A spring balancer that helps a robot's lower arm swings in this yoke on the turret. Take as datum the point on the turret's machined pad level that lies under the middle of the swing axis, which is level, 483 mm up, and runs across the robot. The can's bosses end 130 mm either side, on 35 mm pins with 64 x 6 mm heads put in from outside, each held by three M6 screws on a 50 mm circle. The can is 232 mm across and tilts 22° up and 21° down. It pulls forward with up to 22 kN at 21° upward, or 16 kN at 21° downward, over and over. The pad is a ring sector, radii 198 to 322 mm, about an upright axis 330 mm ahead and 232 mm inward; it runs from beside that axis to almost behind it. Screws can also reach it from below, through 67 mm of deck and flange. A crank swings past 170 mm inward; the caps on its pivot stand out to 156 mm inward, but stay at least 97 mm ahead of the swing axis. Sixty yokes a year are needed, for foundry dust and hose water.

The pull lies high above the pad and behind most of it, so bending rules. At the middle of a foot 232 mm ahead of the axis, 22 kN gives 20.5 x 0.483 + 8.0 x 0.232 = 11.8 kN m.

I give that moment to one strut, a plate 56 mm thick and 148 mm deep in the plane of the pull: 11,800,000 / 204,000 = 58 MPa. A slim post at the rear steadies the frame, with an open window between the two. Above them, two 24 mm arms hold the pins, whose heads lie in recesses.

The curved, branching shape suits a sand casting in ductile iron at 60 a year. Five M16 screws hold the 28 mm feet from above. The strut's heel lifts with about 100 kN, so two more M16 threads there take screws from below. The soles are milled first, and the pin seats are bored from them.

The part in CadQuery (millimetres):

```python
"""Balancer yoke. The origin is on the pad's upright axis, 337 below the pad; x runs ahead, y outward and z up, so the brief's datum is at (-330, 232, 337)."""

import math
import cadquery as cq

J2_Z = 820
SPOT = 1.5  # depth of the spot face under a screw's head on cast skin
POINT = 0.3


def polar(r, angle):
    return r * math.cos(math.radians(angle)), r * math.sin(math.radians(angle))


def outline(points):
    """A polygon; a third number rounds that corner."""
    wire = cq.Wire.makePolygon([p[:2] for p in points], close=True)
    for u, v, radius in (p for p in points if len(p) > 2):
        corner = min(wire.Vertices(), key=lambda vertex: math.dist(vertex.toTuple()[:2], (u, v)))
        wire = wire.fillet2D(radius, [corner])
    return cq.Sketch().face(wire)


def side_slab(shape, y0, y1):
    return cq.Workplane("XZ", origin=(0, y1, 0)).placeSketch(shape).extrude(y1 - y0)


def end_slab(shape, x0, x1):
    return cq.Workplane("YZ", origin=(x0, 0, 0)).placeSketch(shape).extrude(x1 - x0)


BUSH_BORE = 35
YOKE_Z = 337  # the pad under the balancer's yoke. Two screws pass through flange and deck into the heel of its strut, which lifts with 100 kN
HEEL_BOLTS = [(-146, -232), (-114, -240)]  # M16, seen from below
YOKE_PAD = (198, 322, 91, 175)  # radii and angles of the pad under the balancer's yoke, which stiffens the deck
YOKE_FLANGE = 28
YOKE_BOLTS = [(-280, 44), (-248, 44), (-146, 162), (-112, 184), (-24, 297)]  # M16
YOKE_PINS = [(-80, 226), (-260, 96)]
TRUNNION_X = -330
BALANCER_Y = 232
YOKE_IN = 133
YOKE_OUT = 157
TRUNNION_HEAD = 64
TRUNNION_HEAD_T = 6
STRUT_X, POST_X, WINDOW_TOP = (-172, -24), (-302, -238), 416
STRUT_Y, YOKE_R, POST_WALL, YOKE_FILLET = (212, 268), 308, 44, 12
YOKE_FRAME = [(POST_X[0], YOKE_Z), (POST_X[1], YOKE_Z), (POST_X[1], 440, 80), (-212, 545, 60), (-282, 690, 80), (-282, J2_Z + 48, 44), (-378, J2_Z + 48, 44), (-380, 524, 60),
              (-344, 478, 60), (POST_X[0], 380, 60)]
POST_FOOT = [(-340, 0), (POST_X[1] + YOKE_FILLET + 2, 0), (POST_X[1] + YOKE_FILLET + 2, 136), (-340, 136)]
STRUT_FOOT = [(-166, 100), (0, 100), (0, 340), (-186, 340), (-186, 196), (-166, 180)]

foot, inner, outer = YOKE_Z + YOKE_FLANGE, BALANCER_Y - YOKE_OUT, BALANCER_Y + YOKE_OUT
leg = YOKE_OUT - YOKE_IN

# Forked frame with its windows
fork = outline([(inner, YOKE_Z), (inner + POST_WALL, YOKE_Z), (inner + POST_WALL, 450, 40), (outer, 620, 50), (outer, 900), (outer - leg, 900), (outer - leg, 660, 30),
                (inner + leg, 660, 30), (inner + leg, 900), (inner, 900)])
yoke = side_slab(outline(YOKE_FRAME), inner, outer).intersect(end_slab(fork, -400, -200))
for window in ([(inner + 40, 502, 14), (STRUT_Y[0], 564, 10), (STRUT_Y[0], 622, 10), (inner + 40, 622, 16)], [(STRUT_Y[1], 594, 6), (outer - 76, 622, 6), (STRUT_Y[1], 622, 6)]):
    yoke = yoke.cut(end_slab(outline(window), -400, -200))

# Strut
heel, toe = STRUT_X
strut = outline([(heel, YOKE_Z), (toe, YOKE_Z), (toe, 480, 80), (-130, 592, 80), (-264, 646), (-330, 646), (-330, 550), (-246, WINDOW_TOP, 40), (heel, WINDOW_TOP, 30)])
yoke = yoke.union(side_slab(strut, *STRUT_Y))

# Round envelope about the upright axis
envelope = outline([(0, YOKE_Z), (YOKE_R, YOKE_Z), (YOKE_R, foot + 26, 24), (600, 600), (600, 900), (0, 900)])
yoke = yoke.intersect(cq.Workplane("XZ").placeSketch(envelope).revolve(360, (0, 0), (0, 1)))

# Feet, within the pad
r0, r1, start, end = YOKE_PAD
middle = (start + end) / 2
pad = (
    cq.Workplane("XY", origin=(0, 0, YOKE_Z))
    .moveTo(*polar(r1, start))
    .threePointArc(polar(r1, middle), polar(r1, end))
    .lineTo(*polar(r0, end))
    .threePointArc(polar(r0, middle), polar(r0, start))
    .close()
    .extrude(YOKE_FLANGE)
)
feet = (
    cq.Workplane("XY", origin=(0, 0, YOKE_Z))
    .polyline(POST_FOOT).close()
    .polyline(STRUT_FOOT).close()
    .extrude(YOKE_FLANGE)
    .intersect(pad)
    .edges("|Z").fillet(8)
)
yoke = yoke.union(feet)
soles = [face for face in yoke.faces("|Z").vals() if abs(face.Center().z - foot) < 0.1]
roots = [edge for sole in soles for root in sole.innerWires() for edge in root.Edges()]
yoke = yoke.newObject(roots).fillet(YOKE_FILLET)

# Trunnion seats: a recess for the head, and a bore with a lead-in
recess_r, bore_r = (TRUNNION_HEAD + 1) / 2, BUSH_BORE / 2
seats = (
    cq.Workplane("XY", origin=(TRUNNION_X, inner, J2_Z))
    .polyline([(0, 0), (recess_r, 0), (recess_r, TRUNNION_HEAD_T), (bore_r + 1, TRUNNION_HEAD_T), (bore_r, TRUNNION_HEAD_T + 1), (bore_r, YOKE_OUT), (0, YOKE_OUT)])
    .close()
    .revolve(360, (0, 0), (0, 1))
    .mirror("XZ", (0, BALANCER_Y, 0), union=True)
)
trunnion_taps = (
    cq.Workplane("XZ", origin=(TRUNNION_X, outer, J2_Z))
    .polarArray(25, 90, 360, 3)
    .circle(6 / 2)
    .extrude(outer - inner)
)
yoke = yoke.cut(seats).cut(trunnion_taps)

# Screws through the feet, with spot faces
yoke = (
    yoke.copyWorkplane(cq.Workplane("XY", origin=(0, 0, foot)))
    .pushPoints(YOKE_BOLTS)
    .cboreHole(17.5, 26, SPOT)
)

# M16 threads in the strut's heel, 37 deep in a 14 drill
yoke = (
    yoke.copyWorkplane(cq.Workplane(cq.Plane((0, 0, YOKE_Z), (1, 0, 0), (0, 0, -1))))
    .pushPoints(HEEL_BOLTS)
    .cboreHole(14, 16, 37, 43)
)

# Reamed dowel holes in the sole
dowel_hole = (
    cq.Workplane("XZ")
    .polyline([(0, 0), (4, 0), (4, 11), (3.9, 11), (0, 11 + POINT * 7.8)])
    .close()
    .revolve(360, (0, 0), (0, 1))
)
for x, y in YOKE_PINS:
    yoke = yoke.cut(dowel_hole.translate((x, y, YOKE_Z)))

result = yoke
```
